- Holds a motor drive's circuit board upright in a robot arm and cools its power module. 1,600 a year, two per robot.
- Datum: middle of the foot, z = 0 on the mounting plate.
- Plate: two M4 screws from below, 55 mm apart.
- Board: 62 mm wide, from z = 2 to 72; M3 holes at x = ±27, z = 16 and 41.
- Module, on the board's inner face: 12 × 29 mm, 3.1 mm thick, centred at x = −12, z = 31. A soft insulating pad, 2 mm thick and 6 W/mK, lies on it and is to be squeezed by 0.5 mm.
- Heat: about 10 W (200 W motor, drive about 95% efficient). A small fan moves the air.
- Live parts keep 3 mm from metal. Plug pins come through the board from z = 51.7 upward.
- The sink is earthed through its foot.

The section is the same from foot to top, so an extrusion in 6063 gives fins, board supports and pad seat in one pass. Each piece is then sawn to length, drilled and tapped.

Two rails, 7 mm wide, stand 5.5 mm out from the base and carry the board. Less the 3.1 mm module, that would leave 2.4 mm for the pad. A step 0.9 mm high brings the gap to 1.5 mm, which squeezes the pad by the 0.5 mm asked. The step is 10 mm wide, narrower than the module, so it stays away from the pins along the module's sides. The board's copper is 4.6 mm from it.

Through 10 × 29 mm of pad, 10 W cause a rise of about 9 K. Seven fins, 2 mm thick, stand 6 mm above the 3.5 mm base, with 4.25 mm between them for air.

The sink is 46 mm tall. It backs the whole module and ends 5.7 mm below the plug pins. The foot is left bare for the earth.

The model, in CadQuery:

```python
"""Heat sink. The board lies toward -y; y = 0 is the base's face on that side, 2 mm from the middle of the foot."""

import cadquery as cq

PITCH = {3: 0.5, 4: 0.7, 5: 0.8, 6: 1, 8: 1.25}  # ISO 262 coarse threads


def grid(xs, ys):
    return [(x, y) for x in xs for y in ys]


SINK_W, SINK_BASE, FIN_H, FIN_T, FINS, SINK_RAIL, SINK_STAND = 62, 3.5, 9.5, 2, 7, 7, 5.5
SINK_STEP = (10, 0.9)
SINK_CORNER = 0.4
SINK_SCREW_X, SINK_SCREW_Y = (SINK_W - SINK_RAIL) / 2, 2.5
SINK_SHORT = 26  # the sink ends well below the pins of the plugs
DRIVE_TOP = 72
IPM_AT = (-12, 31)

STANDING = (True, False, False)  # boxes centred in x only


def add_taps(body, face, places, d, depth):
    """Cuts tapped holes in a face. Threads are plain, at their major diameter."""
    return (
        body.copyWorkplane(face)
        .pushPoints(places)
        .hole(d, depth)
        .pushPoints(places)
        .hole(d - PITCH[d], depth + 3 * PITCH[d])
    )


def heat_sink_profile(length):
    """Extruded: a finned base between two rails, which carry the board."""
    inside = SINK_W / 2 - SINK_RAIL
    return (
        cq.Workplane("XY")
        .box(SINK_W, SINK_BASE, length, centered=STANDING)
        .pushPoints([(-SINK_SCREW_X, -SINK_STAND), (SINK_SCREW_X, -SINK_STAND)])
        .box(SINK_RAIL, SINK_STAND + FIN_H, length, centered=STANDING)
        .rarray((2 * inside + FIN_T) / (FINS + 1), 1, FINS, 1)
        .box(FIN_T, FIN_H, length, centered=STANDING)
        .pushPoints([(IPM_AT[0], -SINK_STEP[1])])
        .box(*SINK_STEP, length, centered=STANDING)
        .edges("|Z")
        .fillet(SINK_CORNER)
    )


sink_h = DRIVE_TOP - SINK_SHORT
foot = cq.Workplane("YX")  # faces -z; places are (y, x)
near = cq.Workplane("XZ", origin=(0, -SINK_STAND, 0))  # faces -y; places are (x, z)

sink = heat_sink_profile(sink_h)
sink = add_taps(sink, foot, [(SINK_SCREW_Y, -SINK_SCREW_X), (SINK_SCREW_Y, SINK_SCREW_X)], 4, 8)
sink = add_taps(sink, near, grid((0.5 - SINK_SCREW_X, SINK_SCREW_X - 0.5), (16, sink_h - 5)), 3, 7)

result = sink
```
